Three planet gears in a wheel drive turn on pins that stick out of a carrier disc. Their free ends need tying together, so that a pin with more than its share of load cannot lean away from the others. The tie also keeps the gears' bushes from wandering off.

The pins stand on a 63 mm circle, 120 degrees apart. Each ends in an 8.03 mm hardened journal, 4 mm long, behind a 12 mm shoulder. A 19 mm sun gear passes through the middle. Around the place is a round room 112 mm across, and a fixed wall stands 8.8 mm from the pins' shoulders.

Each pin carries up to 1,435 N; assume that one pin's whole load may pass through your part. It turns at up to 80 rpm in grease. Quantity: 240 a year.

A flat ring joins the three pins with the least room and work. It is 4 mm thick, the length of the pins' ends, and leaves 4.8 mm to the fixed wall.

The outside is 82 mm and the bore 44 mm. That puts the 63 mm pin circle in the middle of the band, with 5.5 mm of steel on either side of each hole, and leaves the sun gear plenty of room. One pin's full load presses with 1,435/(8 × 4) = 45 MPa on the hole, which plain S355 carries easily, so hardening would be wasted.

The outline is laser cut. The holes are not left to the laser: they are drilled and reamed to 8 mm in a jig, because their spacing decides how the gears share load. They grip the pins by 0.03 mm. A 0.3 mm countersink on the shoulder side leads the pins in and lets the ring seat flat.

CAD program (CadQuery, mm):

```python
"""Carrier ring."""

import cadquery as cq

MODULE = 1
SUN_TEETH = 17
PLANET_TEETH = 46
PLANETS = 3
ORBIT = MODULE * (SUN_TEETH + PLANET_TEETH) / 2
PIN_HOLES = {"ring": 8, "carrier": 10}
CARRIER_RING_D = 82
CARRIER_RING_BORE = 44
CARRIER_RING_T = 4

PIN_LEAD = 0.3

ring = (
    cq.Workplane("XY")
    .circle(CARRIER_RING_D / 2)
    .circle(CARRIER_RING_BORE / 2)
    .extrude(CARRIER_RING_T)
    .faces(">Z")
    .workplane(origin=(0, 0, CARRIER_RING_T))
    .polarArray(ORBIT, 0, 360, PLANETS)
    .cskHole(PIN_HOLES["ring"], PIN_HOLES["ring"] + 2 * PIN_LEAD, 90)
)

result = ring
```
